- Joins a toy robot's leg to its hip servo and carries the body's weight; the same part left and right.
- Datum: the leg's top face, z up, in mm.
- Leg: two half shells close round a 16.8 x 13 neck from z = −1.9 to 0.2.
- Pelvis: 20.8 bore, top at z = 6.4. Servo deck above, from z = 8.6, with a 17.8 hole.
- Stop on the pelvis: 32° wide, outside 10.5 radius, centred 18.5° to one side of front, mirrored on the other hip. Travel is 97°, plus 3° at each end.
- Servo: tower face at z = 5.5, reaching 7.9 from the shaft; 20-tooth spline, 4.8 diameter, pointing down 3.
- A lead with a 4 x 2.5 plug must pass through.
- Loads: 2.75 N at 23 beside the axis; 0.18 N m stall; 850 mm falls.
- 100,000 a year.

Weight must bypass the servo's shaft, so the collar has its own bearing: a 20.5 mm journal in the 20.8 mm bore and a 22.8 mm flange, 2 mm thick, with 0.1 mm free on each face. The tipping moment, 2.75 N x 23 mm = 63 N mm, and the weight together put (63 / 11.4 + 2.75) / 2 = 4.1 N on the flange's more loaded edge. Acetal runs dry on the pelvis.

A 135° gap in the flange, less the 32° stop, leaves 103°: the travel and its margins. The gap is centred at the front, so one part fits both hips.

The spline is moulded into a boss on the middle web. At stall its teeth carry 0.18 N m / 2.3 mm = 78 N, about 8.5 MPa over 2.3 mm of full grip. Beside it two windows, 3.7 x 10.6 mm, pass the plug. The 17.6 mm bore above clears the servo's tower.

Below, a 19 x 15.6 mm lip keeps the leg on its neck. That groove needs two slides in the mould.

The model, in FreeCAD:

```python
"""Hip collar."""

import math
import FreeCAD as App
import Part
from FreeCAD import Vector

FLAT_DRAFT = 1          # degrees
SPLINE_D, SPLINE_ROOT, SPLINE_TEETH, SPLINE_H, SPLINE_GRIP = 4.8, 4.4, 20, 3, 0.02
HORN_GAP = 0.2
HORN_D = 7.4
COLLAR_D, COLLAR_BORE, COLLAR_FLANGE_T = 20.5, 17.8, 2
HIP_COLLAR = dict(length=6.5, servo=5.5, flange=22.8, lead_in=0.15)
COLLAR_GROOVE, COLLAR_WEB, COLLAR_LIP = (-1.9, 0.2), 2.6, (2.2, 2.6, 1.3)      # floor and shoulder of the groove; the web's far face; the lip's overhang along x and y, both sides together, and its thickness
COLLAR_KEY, COLLAR_KEY_R = (16.8, 13), 4.5              # the neck that the leg closes on
COLLAR_GAP = 135                                        # degrees of the flange left free for the stop

Z = Vector(0, 0, 1)


def polygon(points):
    """The face within straight lines through the points."""
    return Part.Face(Part.makePolygon([*points, points[0]]))


def turned(points):
    """A solid of revolution about z through points (z, radius)."""
    rim = [Vector(0, r, z) for z, r in points]
    ends = [Vector(0, 0, rim[-1].z), Vector(0, 0, rim[0].z)]
    return polygon([*rim, *ends]).revolve(Vector(0, 0, 0), Z, 360)


def boss(z, d, length, draft):
    """A round boss or well, d across at height z, that widens upward from there by its draft."""
    return Part.makeCone(d / 2, d / 2 + length * math.tan(math.radians(draft)), length, Vector(0, 0, z))


def rounded(w, h, r, z):
    """The outline of a rectangle with round corners."""
    x, y = w / 2 - r, h / 2 - r
    centres = [(x, y), (-x, y), (-x, -y), (x, -y)]
    arcs = [Part.makeCircle(r, Vector(cx, cy, z), Z, 90 * k, 90 * k + 90) for k, (cx, cy) in enumerate(centres)]
    corners = [
        (Vector(x, y + r, z), Vector(-x, y + r, z)),
        (Vector(-x - r, y, z), Vector(-x - r, -y, z)),
        (Vector(-x, -y - r, z), Vector(x, -y - r, z)),
        (Vector(x + r, -y, z), Vector(x + r, y, z)),
    ]
    edges = []
    for arc, (a, b) in zip(arcs, corners):
        edges += [arc, Part.LineSegment(a, b).toShape()]
    return Part.Wire(edges)


def sector(start, end, r0, r1, z0, z1):
    """Part of a ring about z, between two angles."""
    profile = polygon([Vector(r0, 0, z0), Vector(r1, 0, z0), Vector(r1, 0, z1), Vector(r0, 0, z1)])
    return profile.revolve(Vector(0, 0, 0), Z, end - start).rotated(Vector(0, 0, 0), Z, start)


def toothed(crest, root, teeth):
    radii = [(root if k % 2 else crest) / 2 for k in range(2 * teeth)]
    return [Vector(r * math.cos(k * math.pi / teeth), r * math.sin(k * math.pi / teeth), 0) for k, r in enumerate(radii)]


def spline_outline(more=0.0):
    """The 20 teeth of a micro servo's 4.8 mm output."""
    return toothed(SPLINE_D + 2 * more, SPLINE_ROOT + 2 * more, SPLINE_TEETH)


def spline_socket(depth):
    """A push fit on a micro servo's output (4.8 mm, 20 teeth), from z = 0 upward, with a lead-in."""
    return [
        polygon(spline_outline(-SPLINE_GRIP)).extrude(Vector(0, 0, depth)),
        Part.makeCone((SPLINE_D + 0.6) / 2, (SPLINE_ROOT - 0.2) / 2, 0.55),
    ]


def collar(length, servo, flange, lead_in):
    """z = 0 is the top face of the leg; +z points up to the servo, on whose spline it is pushed. Its flange takes pull and thrust, so the shaft carries only torque."""
    (w, h), (floor, shoulder), (more_w, more_h, lip) = COLLAR_KEY, COLLAR_GROOVE, COLLAR_LIP
    r, rim, top, mouth = COLLAR_D / 2, flange / 2, length + COLLAR_FLANGE_T, servo - HORN_GAP

    ring = turned([(shoulder, r - 0.46), (shoulder + 0.4, r - 0.06), (length, r), (length, rim - lead_in), (length + lead_in, rim), (top - lead_in, rim), (top, rim - lead_in)])
    ring = ring.cut(sector(-90 - COLLAR_GAP / 2, -90 + COLLAR_GAP / 2, r, flange, length, top))

    neck = Part.Face(rounded(w, h, COLLAR_KEY_R, floor)).extrude(Vector(0, 0, shoulder - floor))
    outlines = [rounded(w + more_w - 2 * less, h + more_h - 2 * less, COLLAR_KEY_R + 2 - less, floor - down) for down, less in ((0, 0.3), (0.3, 0), (lip, 0))]
    ring = ring.fuse(neck).fuse(Part.makeLoft(outlines, True, True)).removeSplitter()

    ring = ring.cut(boss(COLLAR_WEB, COLLAR_BORE - 0.2, top, 1))
    depth = 5
    more = depth * math.tan(math.radians(1))
    well = Part.makeLoft([
        rounded(w - 2.4, h - 2.4, COLLAR_KEY_R - 1.2, shoulder + 0.2),
        rounded(w - 2.4 + 2 * more, h - 2.4 + 2 * more, COLLAR_KEY_R - 1.2 + more, shoulder + 0.2 - depth),
    ], True, True)
    ring = ring.cut(well)

    # A window on each side of the splined boss passes a lead with its plug.
    windows = Part.Face(rounded(w - 2.4, h - 2.4, COLLAR_KEY_R - 1.2, 0)).extrude(Vector(0, 0, COLLAR_WEB))
    bridge = HORN_D - 0.4
    windows = windows.cut(Part.makeBox(bridge, h, COLLAR_WEB + 2, Vector(-bridge / 2, -h / 2, -1)))
    ring = ring.cut(windows)

    ring = ring.fuse(boss(COLLAR_WEB, HORN_D - 0.5, mouth - COLLAR_WEB, -FLAT_DRAFT)).removeSplitter()
    for cut in spline_socket(SPLINE_H):
        ring = ring.cut(cut.rotated(Vector(0, 0, 0), Vector(1, 0, 0), 180).translated(Vector(0, 0, mouth)))
    return ring.removeSplitter()


result = collar(**HIP_COLLAR)
Part.show(result)
```
